The pinion takes a servo motor's torque to the first gear of a robot's main joint. Two joints per robot use it, which makes 3,000 a year.

All levels run from the motor's flange along the shaft. The shaft is 24 mm in diameter, has a shoulder at 10 and ends at 56. Its key is 8 mm wide, stands to 15 mm from the axis and lies between 14 and 52. The motor's pilot, 110 mm across, ends at 8. The gear has 76 teeth of module 2, its axis is 100 mm away, and its face runs from 32 to 54. The oil room ends at 60.

Peak torque is 21 N m before losses, in both directions, at up to 3,880 rpm. Total play at the pitch line is 0.16 mm, half of it from this part. It must come off with the motor.

The centre distance fixes the teeth: 2 × 100 / 2 − 76 = 24. At the peak they carry 21 / 0.024 = 875 N, which is little, but they run at 9.8 m/s and reverse all day. So 16MnCr5 is hobbed and its teeth case-hardened. The bore is ground to 24.02 afterwards, to run true on the shaft.

The part is 46 mm long, from the shaft's shoulder to its end, and stays 2 mm clear of the pilot. The teeth take the last 26 mm and overlap the gear by 2 mm at each side, so small errors in height don't matter.

The first 20 mm is a plain hub, 40 mm across and below the tooth roots, so the hob runs out freely. It holds an M6 set screw that presses on the key and takes up its play. The broached keyway is 8.04 mm wide. At its corners it leaves 21.5 − √(15.3² + 4²) = 5.7 mm of metal under the tooth roots.

CAD program (CadQuery, mm):

```python
"""Motor pinion. z = 0 is the hub's end on the shaft's shoulder, 10 mm from the motor's flange; z runs along the shaft, away from the motor."""

import math
import cadquery as cq

LEAD = 0.5

MODULE = 2
PINION_TEETH = 24
BACKLASH = 0.08
PINION_HUB = 20
PINION_HUB_RADIUS = 20
PINION_LENGTH = 46
PINION_BORE = 24.02
PINION_KEYWAY = (8.04, 15.3)
PINION_THREAD = (6, 6)  # diameter, depth


def polar(radius, angle):
    return radius * math.cos(math.radians(angle)), radius * math.sin(math.radians(angle))


def spur(plane, teeth):
    """The outline of an involute spur gear, with a tooth on +x."""
    pitch = MODULE * teeth / 2
    base, tip, root = pitch * math.cos(math.radians(20)), pitch + MODULE, pitch - 1.25 * MODULE

    def involute(r):
        a = math.acos(min(base / r, 1))
        return math.degrees(math.tan(a) - a)

    def width(r):
        return 90 / teeth - math.degrees(BACKLASH / 2 / pitch) + involute(pitch) - involute(r)

    foot = max(base, root + 0.3 * MODULE)
    middle = (foot + tip) / 2 - 0.3
    toe = width(foot) + math.degrees(0.2 * MODULE / root)
    gear = plane.moveTo(*polar(root, -toe))
    for k in range(teeth):
        turn = 360 * k / teeth
        if k:
            gear = gear.lineTo(*polar(root, turn - toe))
        gear = (
            gear.lineTo(*polar(foot, turn - width(foot)))
            .threePointArc(polar(middle, turn - width(middle)), polar(tip, turn - width(tip)))
            .threePointArc(polar(tip, turn), polar(tip, turn + width(tip)))
            .threePointArc(polar(middle, turn + width(middle)), polar(foot, turn + width(foot)))
            .lineTo(*polar(root, turn + toe))
        )
    return gear.close()


hub = cq.Workplane("XY").circle(PINION_HUB_RADIUS).extrude(PINION_HUB).faces("<Z").edges().chamfer(1)
toothed = spur(cq.Workplane("XY", origin=(0, 0, PINION_HUB)), PINION_TEETH).extrude(PINION_LENGTH - PINION_HUB)
bore = cq.Workplane("XY").circle(PINION_BORE / 2).extrude(PINION_LENGTH)
keyway = cq.Workplane("XY").rect(PINION_KEYWAY[1], PINION_KEYWAY[0]).extrude(PINION_LENGTH).translate((PINION_KEYWAY[1] / 2, 0, 0))
thread = (
    cq.Workplane("YZ", origin=(PINION_HUB_RADIUS, 0, PINION_HUB / 2))
    .circle(PINION_THREAD[0] / 2)
    .extrude(-PINION_THREAD[1])
)

reach = PINION_BORE / 2 + 1
pinion = (
    hub.union(toothed)
    .cut(bore)
    .edges("%CIRCLE")
    .edges(cq.selectors.BoxSelector((-reach, -reach, -1), (reach, reach, PINION_LENGTH + 1), boundingbox=True))
    .chamfer(LEAD)
    .cut(keyway)
    .cut(thread)
)

result = pinion
```
